Design the screw that closes a robot's gripper. It pulls a bronze nut back with 5.8 kN, 7.5 kN at peak, and must hold the grip with the motor off.

All positions run forward from a plane 12 mm behind the front face of the gripper's mounting flange.

- Motor: a tang 6 mm thick on a 12 mm shaft, from 14.3 to 20.3 mm; 8 N·m.
- Two needle thrust bearings, 15 mm bore and 28 mm outside: one at 21 to 25 mm, the other at 35 to 39 mm. They face each other and take thrust both ways.
- A plate with a 16 mm hole, from 39 to 47 mm.
- Nut: 20 mm long, with a 12 mm thread of 2 mm lead. Its middle travels from 93 to 141 mm.
- Tip bearing: 8 mm bore, 156 to 163 mm.

Greased, but open to dust. Twelve a year.

Thrust must go into two facing bearings, so the screw carries a collar between them. It is 27 mm across and 9.9 mm long, with 0.05 mm of play at each bearing. Journals of 14.95 mm run through the bearings and the plate.

The thread reaches from 78 to 155 mm. The nut covers 83 to 151 mm, so it never runs off. A lead of 2 mm on 12 mm climbs at only about 3.3°. At a friction of 0.1 the grip therefore holds without a brake.

Between plate and thread the shaft is necked to 9.5 mm, where the cutting tool starts. There the peak pull gives 7,500 / 70.9 = 106 MPa, and 8 N·m adds 48 MPa of shear. Alloy steel 42CrMo4 takes that easily.

The tail has a slot 6.1 mm wide and 6 mm deep. The motor's tang simply slides in, with 0.2 mm left at its end. A journal of 7.98 mm enters the tip bearing. The collar's play lets the screw shift by 0.1 mm, so the journal must slide there, or the small bearing would take thrust. At 8.00 mm it would be up to 0.008 mm too big for that. It is therefore turned to 8 f6, 7.978 to 7.987 mm, which slides even in the smallest bore of 7.992 mm. All but the slot is turned between chuck and centre.

The part in OpenSCAD (millimetres):

```openscad
// Jaw screw. Its collar runs between two thrust bearings; its slotted tail takes the motor's tang.

$fn = 96;
eps = 0.01;

JAW_BEARING = [8, 22, 7];
TIP_PLAY = 0.02;  // off the journal that slides in the tip bearing: f6
JAW_THRUST = [15, 28, 4];
TANG = 6;
TANG_START = 2.3;
THRUST_FLOOR = 21;
TONGUE_END = 39;
THRUST_PLATE_T = 8;

function toward(a, b, distance) = a + distance * (b - a) / norm(b - a);

// Revolves corners [diameter, z] or [diameter, z, chamfer].
module turned(profile) {
    n = len(profile);
    spots = [for (p = profile) [p[0] / 2, p[1]]];
    rotate_extrude()
        polygon([
            for (k = [0 : n - 1])
                each len(profile[k]) == 3
                    ? [for (j = [k + n - 1, k + 1]) toward(spots[k], spots[j % n], profile[k][2])]
                    : [spots[k]]
        ]);
}

// In the shaft that a motor with its face at that z drives.
module tang_slot(face) {
    width = TANG + 0.1;
    translate([-10, -width / 2, face])
        cube([20, width, TANG_START + TANG + 0.2]);
}

journal = JAW_THRUST[0] - 0.05;
tail = 12 + TANG_START + 0.2;
back = THRUST_FLOOR + JAW_THRUST[2] + 0.05;
front = TONGUE_END - JAW_THRUST[2] - 0.05;
shoulder = TONGUE_END + THRUST_PLATE_T;
tip = JAW_BEARING[0] - TIP_PLAY;

difference() {
    turned([
        [0, tail],
        [journal, tail, 0.5],
        [journal, back],
        [27, back, 0.5],
        [27, front, 0.5],
        [journal, front],
        [journal, shoulder, 1],
        [9.5, shoulder],
        [9.5, 78],
        [12, 78],
        [12, 155, 1],
        [tip, 155],
        [tip, 164, 0.5],
        [0, 164]
    ]);
    tang_slot(12);
}
```
